The crusher's sloping feed lip stands on four upright supports on top of the frame. With 20 machines that makes 80 supports a year, all alike.

Take heights from the frame's top plate and lengths from the frame's front edge. The lip is a plate 355.6 mm long that slopes down toward the chamber at 48.5 degrees. The upper end of its underside is 402 mm back and 266.7 mm up; the lower end comes down to the top plate's level 638 mm back. The top plate itself ends at 600 mm.

The supports stand 218 and 557 mm to each side of the middle. Three M24 chute bolts pass through the lip, at the middle and 420 mm to each side; leave 60 mm round each for a spanner.

A 650 mm lump weighs 0.65³ x 2.7 = 0.74 t. For its impact allow ten times its weight, 73 kN, on one support.

Each support fills the triangle between top plate and lip. I saw it from S355 wide flat of 266.7 mm, which is the height needed, so two mitre cuts finish the piece.

The rear edge slopes at 48.5 degrees and carries the lip over its whole length. The front edge stands square to it. A blow at the lip's upper end then runs down along that edge into the base, with no overhang to bend. This makes the base 537 mm long, from about 100 to 638 mm back. The last 38 mm reach past the top plate and stay free.

The thickness is 50.8 mm. If a blow of 73 kN spreads over 100 mm of the edge, the pressure is 73,000 / (100 x 50.8) = 14 MPa. From the nearest chute bolt's axis to the gusset's face there are still 111 mm, enough for a spanner.

CAD program (build123d, mm):

```python
"""Lip gusset in its side view: x = 0 lies under the lip's upper end, 402 behind the frame's front edge, and x points to the chamber; y = 0 is the top plate's upper face, and y points up."""

from collections import namedtuple
from math import radians, tan
from build123d import *

Point = namedtuple("Point", "u v")
FLANGE_T = 50.8
FRAME_H = 2150
LIP_APEX = Point(402, FRAME_H + 266.7)
LIP_SLOPE = 48.5


def outline(corners, plane=Plane.XY):
    """A closed sketch through corners (u, v) or (u, v, radius)."""
    with BuildSketch(plane) as sketch:
        Polygon(*[c[:2] for c in corners], align=None)
        for u, v, radius in (c for c in corners if len(c) == 3):
            fillet(sketch.vertices().sort_by_distance((u, v, 0))[0], radius)
    return sketch.sketch


height, slope = LIP_APEX.v - FRAME_H, tan(radians(LIP_SLOPE))
with BuildPart() as piece:
    extrude(outline([(-height * slope, 0), (height / slope, 0), (0, height)]), FLANGE_T / 2, both=True)

result = piece.part
```
